Each end of a pool robot's rear roller turns in a bearing, and 200,000 of these are needed a year. The journal is moulded in acetal. It is 22 mm across at its inner end and tapers by 0.6 degrees a side toward the outer end. The seat in the chassis arm is 26.4 mm long and 28.96 mm across at its outer face, with the same taper inward. A slot 23.2 mm high at the outer face, with that taper too, opens the seat toward the rear: the roller is put in through it, and the bearing follows from outside and must then close the way back. A shoulder on the roller stands 0.9 mm beyond the seat's inner end, and the wheel's hub 0.3 mm beyond its outer one. The journal turns at 60 rpm under pool water with some grit, without grease. If the roller jams, the track pulls with about 120 N.

At 120 N the pressure is 120 / (22 x 27) = 0.2 N/mm², and the sliding speed is only 0.07 m/s. Acetal carries that with water as its lubricant, so no ball bearing or seal is needed. But the journal is acetal too, and plain acetal wears fast against itself, so the bush is moulded in an acetal grade with about 20% PTFE. This costs several times as much as plain acetal, but a bush takes only about 10 g of it. The mould is cut for this grade's shrinkage, on which the bore's play depends.

The bore is 22.3 mm at its mouth and tapers as the journal does, which keeps 0.3 mm of play along the whole length. The wall is 2.3 to 2.8 mm. Nine ribs reach out from it to the seat, because a solid wall of over 3 mm would shrink unevenly and spoil the bore. The ribs' crests taper inward, so the bush enters easily and is tight only when home.

Two bars, 23 mm over their outer faces at the outer end and tapered like the slot, fill its height. They stop the bush from turning. The ring round the journal is 27 mm across, too wide for the slot, and so keeps the journal from leaving by the way it came in. All faces draw in one direction, so the mould needs no slide.

The model, in CadQuery:

```python
"""Rear bush. Ribbed plain bearing; its key fills the slot through which the roller goes in.
Moulded in acetal with about 20% PTFE, because its journal is plain acetal.
z runs outward from the bush's inner end, which stands 0.6 mm beyond the seat's; x points to the rear, into the slot."""

from math import radians, tan
import cadquery as cq

SEAT_DRAFT = 0.6
PLAY = 0.3
REAR_JOURNAL = 22
REAR_BUSH_D = 29
REAR_BUSH_Y = (156, 183)


def turned(points):
    """A profile of (radius, level) revolved about z."""
    return cq.Workplane("XZ").polyline(points).close().revolve(360, (0, 0), (0, 1))


def lean(length, draft=SEAT_DRAFT):
    return length * tan(radians(draft))


def pad(u0, u1, v0, v1):
    """A rectangular bar with its size at the outer end; draft narrows it toward the inner end."""
    du, dv, narrowing = u1 - u0, v1 - v0, 2 * lean(length)
    return (
        cq.Workplane("XY", origin=((u0 + u1) / 2, (v0 + v1) / 2, length))
        .rect(du, dv)
        .workplane(offset=-length)
        .rect(du - narrowing, dv - narrowing)
        .loft(ruled=True)
    )


length, bore, r = REAR_BUSH_Y[1] - REAR_BUSH_Y[0], REAR_JOURNAL / 2 + PLAY / 2, REAR_BUSH_D / 2

bush = turned(
    [(bore + 0.5, 0), (r - 1.1, 0), (r - 1.1 + lean(length), length), (bore - lean(length), length), (bore, 0.5)]
).rotate((0, 0, 0), (0, 0, 1), 180)

# ribs
envelope = turned([(0, -1), (r - lean(length + 2), -1), (r, length + 1), (0, length + 1)])
rib = pad(r - 2, r + 0.5, -1.3, 1.3)
for k in range(2, 11):
    bush = bush.union(rib.rotate((0, 0, 0), (0, 0, 1), 30 * k).intersect(envelope))

# key
core = cq.Workplane("XY", origin=(0, 0, -1)).circle(r - 1.8).extrude(length + 2)
for v in (-bore + 0.85, bore - 0.85):
    bush = bush.union(pad(r - 6, r + 1, v - 1.2, v + 1.2).cut(core))

result = bush
```
